A drone's motor housing is open below; this piece closes it, cools the speed controller lying on it, and holds the landing leg. From the point under the motor's axis on the housing's underside (x outward along the arm, mm), the housing spans x = -40 to 38 and y = ±33 with outer corners of radius 20, and has M3 threads at (-36, ±29) and (34, ±14); the controller's M3 threads are at (16, ±10) and (-15, ±15). Inward of x = -40 the arm's clamp passes 3 mm above the housing's underside, so the piece may run on beneath it. The leg has an M12 stud and a 35 mm flange at (-15, 0), and its foot, 286 mm below the housing, may take 200 N sideways. Rotor wash blows down past it, any water inside must get out, and 120 are used a year.

The leg's load is as important here as the heat. With the leg's seat 24 mm down, 200 N acts on a 262 mm lever and gives 52 N m. Straight parallel fins would carry that well in one direction only, so ten 1.5 mm fins radiate from the leg's boss and stiffen the plate all round.

Milled from 6061-T6, the piece has a 2.5 mm plate and is 24 mm high in all. Root fillets of 3.2 mm merge the fins into a boss with at least 3.5 mm of metal round the M12 thread, which runs the full height. I expect about 180 MPa in the fins against a yield of 276, to be tested.

All eight screw holes fall between fins, so their heads seat on the plate. A 3.4 mm hole drains the housing.

The part in CadQuery (millimetres):

```python
"""Heat sink. Closes the pod from below, with its top at z = 0."""

import cadquery as cq

CLEAR = {3: 3.4, 4: 4.5, 5: 5.3, 6: 6.6}                    # clearance holes
POD_OUT = 38
POD_HALF = 33
SINK_R = 5
POD_R_OUT = 20
POD_SCREWS = ((-36, 29), (-36, -29), (34, 14), (34, -14))
SINK_IN, SINK_PLATE, SINK_H = -53, 2.5, 24
FINS, FIN_T, FIN_ROOT = 10, 1.5, 3.2                        # they run out from the leg's boss past the screws, and carry its bending
SINK_DRAIN = (-33, 6)               # lets water out of the pod
ESC_SCREWS = ((16, 10), (16, -10), (-15, 15), (-15, -15))
LEG_X = -15
LEG_STUD = 12


def pod_outline(depth):
    return (
        cq.Workplane("XY")
        .moveTo((SINK_IN + POD_OUT) / 2, 0)
        .rect(POD_OUT - SINK_IN, 2 * POD_HALF)
        .extrude(-depth)
        .edges("|Z and >X").fillet(POD_R_OUT)
        .edges("|Z and <X").fillet(SINK_R)
    )


def fins():
    """What stands below the heat sink's plate; the fins meet in the leg's boss."""
    fin = cq.Workplane("XY").rect(4 * POD_HALF, FIN_T).extrude(-SINK_H)
    star = fin
    for i in range(1, FINS // 2):
        star = star.union(fin.rotate((0, 0, 0), (0, 0, 1), i * 360 / FINS))
    roots = cq.selectors.BoxSelector(
        (-2 * FIN_T, -2 * FIN_T, -SINK_H), (2 * FIN_T, 2 * FIN_T, 0)
    )
    star = star.edges(roots).fillet(FIN_ROOT)
    return star.translate((LEG_X, 0, 0)).intersect(pod_outline(SINK_H))


sink = (
    pod_outline(SINK_PLATE)
    .union(fins())
    .pushPoints([(LEG_X, 0)])
    .circle(LEG_STUD / 2)
    .cutThruAll()
    .pushPoints([*POD_SCREWS, *ESC_SCREWS, SINK_DRAIN])
    .circle(CLEAR[3] / 2)
    .cutThruAll()
)

result = sink
```
